The head of a balancing arm has two upright side plates, 10 mm thick, with rollers running between them. Design the piece that ties the plates together at three places.

- The plates' inner faces are 224 mm apart and must stay parallel.
- At each place, both plates have an 11 mm hole on a common axis.
- A cover or valve plate lies flat against the piece, 12.5 mm from that axis. It is held midway between the plates through one 6.6 mm hole, and comes off for service.
- Side load: a hand push of 150 N, 2,310 mm from the rear one of two guides 225 mm apart, presses about 1.5 kN outward on a side plate.
- One design for all three places, 180 a year.

Two plates and a cover have to meet on one small piece, so a solid square bar does the work of a spacer and three nuts. It is 25 mm S235 bar, sawn to 224 mm. The sawn length sets the gap between the plates.

Half of 25 mm is the 12.5 mm at which the cover lies, and the square section gives it a flat face. Each end has an M10 thread 18 mm deep, with 7.5 mm of steel round it. If one screw took the whole 1.5 kN, its 58 mm² would see 26 MPa.

The M6 thread for the cover crosses the middle and goes right through, so the bar may be turned end for end or back to front. A quarter turn is wrong, as the cover then meets a face with no thread: turn the M6 hole toward the cover before the end screws are tightened. At 112 mm from the ends it is far from the M10 holes. Apart from sawing, the bar needs only drilling and tapping.

CAD program (CadQuery, mm):

```python
"""Tie bar."""

import math
import cadquery as cq

M6 = 6
M10 = 10
PITCH = {M10: 1.5}
CORE = {M10: 8.5}  # tap drills
FRAME_TAP = 18
FRAME_GAP = 224
TIE = 25
FRAME_Y = FRAME_GAP / 2


def tapped(d, depth):
    """Blind thread down from the origin, drilled three pitches deeper and ending in the drill's point."""
    core = CORE[d] / 2
    drilled = depth + math.ceil(3 * PITCH[d])
    point = core * math.tan(math.radians(31))
    return (
        cq.Workplane("XZ")
        .polyline([
            (0, 0),
            (d / 2, 0),
            (d / 2, -depth),
            (core, -depth),
            (core, -drilled),
            (0, -drilled - point),
        ])
        .close()
        .revolve(360, (0, 0), (0, 1))
    )


thread = tapped(M10, FRAME_TAP).translate((0, 0, FRAME_Y))

result = (
    cq.Workplane("XY")
    .box(TIE, TIE, FRAME_GAP)
    .faces(">Y")
    .workplane(origin=(0, 0, 0))
    .hole(M6)
    .cut(thread)
    .cut(thread.mirror("XY"))
)
```
